The sides of a router bed are closed by skirts that keep dust and feet away from pipes and frame. This is the short piece at the bed's corner. Take y from the bed's end, z from the floor, and depth inward from the skirts' outer face.

- Two steel lugs carry it, tapped M6 at y = 26, z = 137 and 502. Their faces are 1.5 mm deep, and each is 20 mm wide and 26 mm high.
- The corner leg's outer face is 28 mm deep and starts at y = 4. It ends at y = 204, where a square steel tube carries on at the same depth, from z = 98 to 178.
- The next skirt ends in a slanted edge, from y = 350.5 near the bottom to y = 165.5 at z = 513. Its lower edge is at z = 120.
- The bed's beam begins at z = 515.
- Visible part: no raw edge toward the bed's end or at shin height.
- It gets kicked and swept against. Make 80 a year.

Lugs 1.5 mm below the outer face call for 1.5 mm sheet. DC01 folds cleanly and takes powder coat, and at 80 a year laser and press brake need no special tooling.

The face spans z = 120 to 513, which leaves 2 mm under the beam. Its free edge follows the neighbour's slant with a 0.5 mm gap.

Two edges are folded inward by 26 mm: the bottom one, and the upright one at y = 8. They hide the raw edges and stiffen the sheet. The bottom fold matters most, because both screws sit near the bed's end and the lower corner reaches 324 mm past them. The folds stop 2 mm short of the leg. Past the leg, the bottom one stops 2 mm short of the tube, which backs the free corner against a kick. They also clear the lugs, by 2.5 mm below and 6.5 mm at the side.

Where the two folds would meet, the corner is left open, so each can be bent without tearing the other. Two 6.6 mm holes take the M6 screws.

The model, in CadQuery:

```python
"""Corner panel A."""

import cadquery as cq

CLEAR = {3: 3.4, 4: 4.5, 5: 5.5, 6: 6.6, 8: 9, 10: 11, 12: 13.5}
SHEET = 1.5
BED_UNDER = 515
LEG = 200
LEG_IN = 1350
LEG_OUT = LEG_IN + LEG
SKIRT_X, SKIRT_LOW, SKIRT_HIGH, SKIRT_FLANGE = 1578, 120, 513, 26
SLANT_TOP, SLANT_LOW, CORNER_START = 165, 350, 8
LUG = (SKIRT_X - SHEET - LEG_OUT, 20, 26)
LUG_LOW, LUG_HIGH = 137, BED_UNDER - LUG[2] / 2
CORNER_SCREWS = [(26, LUG_LOW), (26, LUG_HIGH)]


def fold(plane, high, low, t, span):
    """Sheet with its outer face on x = 0, folded in at low; the inside radius is one thickness."""
    return (
        cq.Workplane(plane)
        .workplane(offset=span[0])
        .moveTo(0, high)
        .lineTo(0, low + 2 * t)
        .tangentArcPoint((2 * t, low), relative=False)
        .lineTo(SKIRT_FLANGE, low)
        .lineTo(SKIRT_FLANGE, low + t)
        .lineTo(2 * t, low + t)
        .tangentArcPoint((t, low + 2 * t), relative=False)
        .lineTo(t, high)
        .close()
        .extrude(span[1] - span[0])
    )


def skirt_sheet(ys, screws):
    """A left-hand skirt with its face on x = 0 and its lower edge folded in."""
    holes = cq.Workplane("YZ").pushPoints(screws).circle(CLEAR[6] / 2).extrude(SHEET)
    return fold("XZ", SKIRT_HIGH, SKIRT_LOW, SHEET, (-ys[1], -ys[0])).cut(holes)


def slant():
    """All that lies between the bed's end and the slanted seam."""
    knee = SKIRT_LOW + 2 * SHEET
    return (
        cq.Workplane("YZ")
        .polyline([(0, 0), (SLANT_LOW, 0), (SLANT_LOW, knee), (SLANT_TOP, SKIRT_HIGH), (0, SKIRT_HIGH)])
        .close()
        .extrude(SKIRT_FLANGE)
    )


result = (
    skirt_sheet((CORNER_START + 3 * SHEET, SLANT_LOW), CORNER_SCREWS)
    .union(fold("XY", CORNER_START + 10, CORNER_START, SHEET, (SKIRT_LOW + 3 * SHEET, SKIRT_HIGH)))
    .intersect(slant())
)
```
